An upright mounting plate for electrical units, 840 mm wide and 3 mm thick, is screwed down at its foot and needs two supports near its top, 20 a year for 10 machines. Taking the screw's axis as datum, the underside of the cabinet's steel deck is 123 mm above, and the mounting plate lies against the support with an upright slot, 6.6 x 12 mm, for an M6 x 12 screw put in from the plate's front. Somebody who leans on the plate or tugs at a plug may load one support with 200 N, square to the plate; the cabinet is dry inside.

Here a short bar hanging from the deck does the whole job. It is sawn from 30 x 10 mm S235 flat, tapped M6, welded under the deck and coated with the cabinet.

The bar is 138 mm long: 123 mm from the screw up to the deck, and 15 mm below the screw so that the thread has metal all round.

A push of 200 N bends it most at the weld: 200 x 123 = 24,600 N·mm. The section is 30 x 10² / 6 = 500 mm³, so the stress is 49 MPa, about a fifth of the steel's yield.

The 10 mm thickness also suits the screw. After 3 mm of plate, 9 mm of it enters the thread, so it holds over its full length and does not stick out behind. Height errors from welding are taken up by the slot in the plate, so the lug needs only a plain round hole. Sideways the slot leaves the screw just 0.3 mm each way, so the mounting plate serves as the jig: it is screwed down at its foot, and both lugs are screwed to it while they are tacked to the deck.

The model, in build123d:

```python
"""Plate lug. Its screw's axis on z = 0."""

from build123d import *

CAB_Z = 110
DECK_TOP = 1000
DECK_T = 16
TUBE = 80
CAB_FLOOR = CAB_Z + TUBE
SHELF_T = 6
PLATE_LUG = (30, 10)
PLATE_LUG_END = 15
PLATE_LUG_SCREWS = [(x, 665) for x in (-410, 410)]
ADD, CUT = Mode.ADD, Mode.SUBTRACT
MIDDLE = [(0, 0)]
WAY = {"X": (1, 0, 0), "Y": (0, 1, 0), "Z": (0, 0, 1)}


def plane(axis, level):
    return {"X": Plane.YZ.offset(level), "Y": Plane.XZ.offset(-level), "Z": Plane.XY.offset(level)}[axis]


def both(size):
    return -size, size


def boss(d, start, end, at=MIDDLE, axis="Z", mode=ADD):
    with BuildSketch(plane(axis, start)) as sketch:
        with Locations(*at):
            Circle(d / 2)
    extrude(sketch.sketch, end - start, dir=WAY[axis], mode=mode)


def bore(d, start, end, at=MIDDLE, axis="Z"):
    boss(d, start, end, at, axis, CUT)


def pad(w, h, start, end, at=MIDDLE, axis="Z", r=0, mode=ADD):
    with BuildSketch(plane(axis, start)) as sketch:
        with Locations(*at):
            if 2 * r == min(w, h):
                SlotOverall(max(w, h), min(w, h), rotation=0 if w > h else 90)
            elif r:
                RectangleRounded(w, h, r)
            else:
                Rectangle(w, h)
    extrude(sketch.sketch, end - start, dir=WAY[axis], mode=mode)


top = DECK_TOP - DECK_T - CAB_FLOOR - SHELF_T - PLATE_LUG_SCREWS[0][1]
with BuildPart() as part:
    pad(*PLATE_LUG, -PLATE_LUG_END, top)
    bore(6, *both(PLATE_LUG[1]), axis="Y")

result = part.part
```
